We need 1,000 a year of the upper half of a clamp that holds the roots of a drone's two front arms against a lower frame. Take the tank's centre and the height of the roots' axes as datum: each root is a 40 mm tube, 47 degrees off the nose, whose axis passes a point 252 mm out and 246 mm forward; the lower frame has M5 threads 103 and 153 mm inboard of that point, 27 mm either side of the axis, and an M4 screw from above locates each root at 127 mm. Full thrust pushes up with 3.2 kN at the outer pair of screws, 5 mm leads leave the roots' inner ends at axis height, and there is room from 98.5 to 224 mm forward and up to 36 mm above the axes, outdoors and under a hose.

Both roots go under one moulding, so a single piece ties the arms together across the machine. Glass-filled nylon gives the stiffness, and the ribs cost nothing extra once the mould exists.

It is an open-bottomed tray 31.2 mm deep, with a 3 mm top and 2.6 mm walls. At each pair of screws two ribs stand 7.6 mm apart and are bored as saddles for the tube. With 2.4 mm each they bear about 17 MPa under 3.2 kN. The bore is set 0.8 mm below the moulding's edge, so the halves never touch and the screws squeeze the root.

Full-depth bosses of 11 to 12 mm surround the eight clamp screws. The 1.5 mm ribs between the arms stop about 12 mm above the edge, which leaves the leads their way. Walls have 1 degree of draft and inside corners are rounded.

The part in FreeCAD (millimetres):

```python
"""Front bridge. The origin is at the tank's centre, +y forward; z = 0 is the open edge, 0.8 above the roots' axes."""

import math
import FreeCAD as App
import Part
from FreeCAD import Vector

MOTOR_PITCH, MOTOR_CENTRE = 1287, -33
FRONT_MOTOR = (MOTOR_PITCH / 2, MOTOR_CENTRE + MOTOR_PITCH / 2)
FRONT_SWEEP = 47
ARM_LENGTH = 535
ARM_D = 40
WALL, FLOOR, DRAFT = 2.6, 3, 1
WALL_FILLET, RIB_FILLET = 1.3, 0.8  # inside corners of the mouldings: between walls, and along ribs and bosses
CAP_DEPTH = 31.2
CLAMP_GAP = 0.8
BODY_HALF, CORNER_R = 164, 8
FRONT_EDGE, BULKHEAD = 100, 224
EAR_END, EAR_HALF = -90, 38  # along the arm from the point 252 out and 246 forward, and to each side of its axis
CLAMP_STATIONS, CLAMP_Y, SADDLE_RIB = (-153, -103), 27, 3.8
CLAMP_SCREWS = [(x, y) for x in CLAMP_STATIONS for y in (-CLAMP_Y, CLAMP_Y)]
LOCATOR_X = -127
ROOT_START = -165
UP = Vector(0, 0, 1)


def polar(r, degrees):
    return r * math.cos(math.radians(degrees)), r * math.sin(math.radians(degrees))


def both_sides(points):
    """The points of the right side, then their mirror images in reverse order."""
    return [*points, *((-x, y) for x, y in reversed(points))]


def arm_place(motor, heading):
    x, y = polar(ARM_LENGTH, heading)
    return App.Placement(Vector(motor[0] - x, motor[1] - y, 0), App.Rotation(UP, heading))


HEADINGS = (90 - FRONT_SWEEP, 90 + FRONT_SWEEP)
MOTORS = both_sides([FRONT_MOTOR])
ARMS = [arm_place(motor, heading) for motor, heading in zip(MOTORS, HEADINGS)]


def in_plan(arm, x, y):
    point = arm.multVec(Vector(x, y, 0))
    return point.x, point.y


FRONT_EAR = [(153, FRONT_EDGE), in_plan(ARMS[0], EAR_END, -EAR_HALF), (BODY_HALF, 209)]


def outline(points, radius, inset=0, z=0):
    """A counterclockwise polygon with rounded corners, moved inwards by the inset."""
    corners = [Vector(x, y, z) for x, y in points]
    arcs = []
    for i, corner in enumerate(corners):
        before = (corners[i - 1] - corner).normalize()
        after = (corners[(i + 1) % len(corners)] - corner).normalize()
        middle = (before + after).normalize()
        half = before.getAngle(after) / 2
        centre = corner + middle * (radius / math.sin(half))
        r = radius - inset if after.cross(before).z > 0 else radius + inset
        start = (corner + before * (radius / math.tan(half)) - centre).normalize()
        end = (corner + after * (radius / math.tan(half)) - centre).normalize()
        arcs.append((centre + start * r, centre - middle * r, centre + end * r))
    edges = []
    for i, arc in enumerate(arcs):
        edges.append(Part.Arc(*arc).toShape())
        edges.append(Part.makeLine(arc[2], arcs[(i + 1) % len(arcs)][0]))
    return Part.Wire(edges)


def drafted(plan, height, inset=0):
    """The plan raised from z = 0, narrower towards the top."""
    top = inset + height * math.tan(math.radians(DRAFT))
    return Part.makeLoft([outline(plan, CORNER_R, inset), outline(plan, CORNER_R, top, height)], True, True)


def cones(d_start, d_end, start, end, arm, points):
    """Upright bosses or cored holes with their draft; the seams of bosses lie within their ribs."""
    pieces = []
    for x, y in points:
        cone = Part.makeCone(d_start / 2, d_end / 2, end - start)
        cone.Placement = arm.multiply(App.Placement(Vector(x, y, start), App.Rotation(UP, math.copysign(90, y))))
        pieces.append(cone)
    return pieces


def ribs(lines, tip, root, thickness=1.5):
    """Drafted ribs along lines of the plan, from the height of their tip to that of their root."""
    grow, walls = abs(root - tip) * math.tan(math.radians(0.6)), []
    section = [(-thickness / 2, tip), (thickness / 2, tip), (thickness / 2 + grow, root), (-thickness / 2 - grow, root)]
    for a, b in lines:
        start = Vector(a[0], a[1], 0)
        run = Vector(b[0], b[1], 0) - start
        side = UP.cross(run).normalize()
        points = [start + side * s + UP * z for s, z in section]
        walls.append(Part.Face(Part.makePolygon(points + points[:1])).extrude(run))
    return walls


def inside_corners(piece):
    """The edges along which two faces meet at an inside angle."""
    normals, edges = {}, []
    for face in piece.Faces:
        for edge in face.Edges:
            middle = edge.valueAt((edge.FirstParameter + edge.LastParameter) / 2)
            normal = face.normalAt(*face.Surface.parameter(middle))
            other = normals.setdefault(edge.hashCode(), normal)
            if normal.cross(other).Length > 0.2:
                # a step out of one face and into the other stays in the material only at an inside corner
                if piece.isInside(middle + (normal - other) * 0.01, 1e-6, False):
                    edges.append(edge)
    return edges


def grid(xs, ys, half, y0, y1):
    return [((x, y0), (x, y1)) for x in xs] + [((-half, y), (half, y)) for y in ys]


def shell(plan, depth):
    """Floor and walls."""
    body = drafted(plan, depth)
    body = body.makeFillet(4, [e for e in body.Edges if e.CenterOfMass.z > depth - 0.01])
    body = body.cut(drafted(plan, depth - FLOOR, WALL)).Solids[0]
    return body.makeFillet(WALL_FILLET, inside_corners(body))


def frame_half(plan, depth, arms, rib_sets):
    """Half of a frame, open at z = 0: ribs, and for each root two double saddles between four bosses."""
    pieces = []
    for lines, height, thickness in rib_sets:
        pieces += ribs(lines, depth - FLOOR - height, depth - 2, thickness)
    for arm, inward in arms:
        lines = [((LOCATOR_X, 1 - EAR_HALF), (LOCATOR_X, EAR_HALF - 1)),
                 ((CLAMP_STATIONS[0] - 4, inward * (EAR_HALF - 1.5)), (EAR_END + 3, inward * (EAR_HALF - 1.5)))]
        for x in CLAMP_STATIONS:
            for side in (-1, 1):
                lines += [((x + side * SADDLE_RIB, -CLAMP_Y), (x + side * SADDLE_RIB, CLAMP_Y)),
                          ((x, side * CLAMP_Y), (x, side * (EAR_HALF - 1)))]
        pieces += ribs([(in_plan(arm, *a), in_plan(arm, *b)) for a, b in lines], 0, depth - 2, 2.4)
        pieces += cones(11.2, 12, 0, depth - 2, arm, CLAMP_SCREWS)
        pieces += cones(8.6, 9, 16, depth - 2, arm, [(LOCATOR_X, 0)])
    inside = pieces[0].multiFuse(pieces[1:]).common(drafted(plan, depth, WALL / 2))
    return shell(plan, depth).fuse(inside).removeSplitter().Solids[0]


def saddles(arms, axis_z=0):
    pieces = []
    for arm, _ in arms:
        x, y = in_plan(arm, ROOT_START, 0)
        along = arm.Rotation.multVec(Vector(1, 0, 0))
        pieces.append(Part.makeCylinder(ARM_D / 2, EAR_END + 5 - ROOT_START, Vector(x, y, axis_z), along))
    return pieces


def upper_features(part, arms):
    part = part.makeFillet(RIB_FILLET, inside_corners(part))
    part = part.cut(saddles(arms, -CLAMP_GAP))
    cores = []
    for arm, _ in arms:
        cores += cones(6.1, 5.5, 0, CAP_DEPTH, arm, CLAMP_SCREWS)
        cores += cones(4.8, 4.5, 16, CAP_DEPTH, arm, [(LOCATOR_X, 0)])
    return part.cut(cores)


FRONT_ARMS = [(ARMS[0], 1), (ARMS[1], -1)]
RIB_XS = (-80, -40, 0, 40, 80)
BEAM_RIBS = grid(RIB_XS, (130, 160, 190), 108, FRONT_EDGE, BULKHEAD + 1)

part = frame_half(both_sides(FRONT_EAR + [(BODY_HALF, BULKHEAD - 1)]), CAP_DEPTH, FRONT_ARMS, [(BEAM_RIBS, 16, 1.5)])

result = upper_features(part, FRONT_ARMS)
Part.show(result)
```
